- Bearing between a fixed ABS outlet and the turning hose spigot of a suction pool cleaner. The hose must turn without steering the cleaner.
- Heights are from the outlet's end face.
- Outlet: bore 56 mm, outside 61 mm.
- Spigot (acetal): a skirt, 38.2 mm outside and 7 mm long, points into the outlet below a flange 49 mm across and 2.5 mm thick.
- A nut's shoulder stands at height 5.6 and faces the flange; the spigot needs about 0.5 mm of end play. The nut's recess is 61.3 mm across.
- Suction of up to 0.3 bar pulls the spigot inward. A small leak of pool water is harmless.
- Chlorinated water with fine sand; no grease.
- Stones of 15 mm pass through.

Friction torque grows with the radius at which the flange rests, so I bring the contact in close round the waterway. A land of 43 mm outside diameter stands 0.5 mm above the rest of the flange. Its mean radius is 20.6 mm. At 0.3 bar the pull is 0.03 × 1333 = 40 N, and with a friction of 0.12 it takes 0.1 N m to turn. On the land's 227 mm² that is only 0.18 MPa.

HDPE runs well against acetal when wet only with water. The height at the land is 2.5 mm, which leaves the spigot 0.6 mm of end play.

Two skirts, 5 mm deep, do the centring: the outer one fits the outlet's bore with 0.35 mm of play, the inner one is the bush for the spigot, with a 38.7 mm bore. The injection mould parts under the flange, and a pin in the same half as the land forms the bore, so no parting line crosses a running face.

The part in build123d (millimetres):

```python
"""Thrust washer."""

from build123d import *

LEAD_IN = 0.5
HEAD_BORE_R = 28
WASHER_D, WASHER_BORE, WASHER_LAND_D, WASHER_THICK, WASHER_WALL, WASHER_SKIRT = 60.6, 38.7, 43, 2.5, 2, 5
SIDE_PLAY = 0.35


def outline(points, plane=Plane.XZ):
    with BuildSketch(plane) as sketch:
        with BuildLine():
            Polyline(points, close=True)
        make_face()
    return sketch.sketch


def turned(points, plane=Plane.XZ):
    """A solid of revolution through (radius, height)."""
    with BuildPart() as solid:
        revolve(outline(points, plane), Axis(plane.origin, plane.y_dir))
    return solid.part


# suction draws the spigot's flange onto its narrow land, close round the waterway, so the swivel turns lightly; one skirt
# centres it in the head, and the other is the spigot's bush
bore, pilot, land, foot = WASHER_BORE / 2, HEAD_BORE_R - SIDE_PLAY, WASHER_LAND_D / 2, -WASHER_SKIRT
with BuildPart() as washer:
    add(turned([(bore, foot), (bore + WASHER_WALL - 0.1, foot), (bore + WASHER_WALL, 0), (pilot - WASHER_WALL, 0),
                (pilot - WASHER_WALL + 0.1, foot), (pilot - 0.6, foot), (pilot - 0.1, foot + LEAD_IN), (pilot, 0), (WASHER_D / 2, 0),
                (WASHER_D / 2, WASHER_WALL), (land + LEAD_IN, WASHER_WALL), (land, WASHER_THICK), (bore + 0.4, WASHER_THICK),
                (bore + 0.1, WASHER_THICK - 0.3)]))

result = washer.part
```
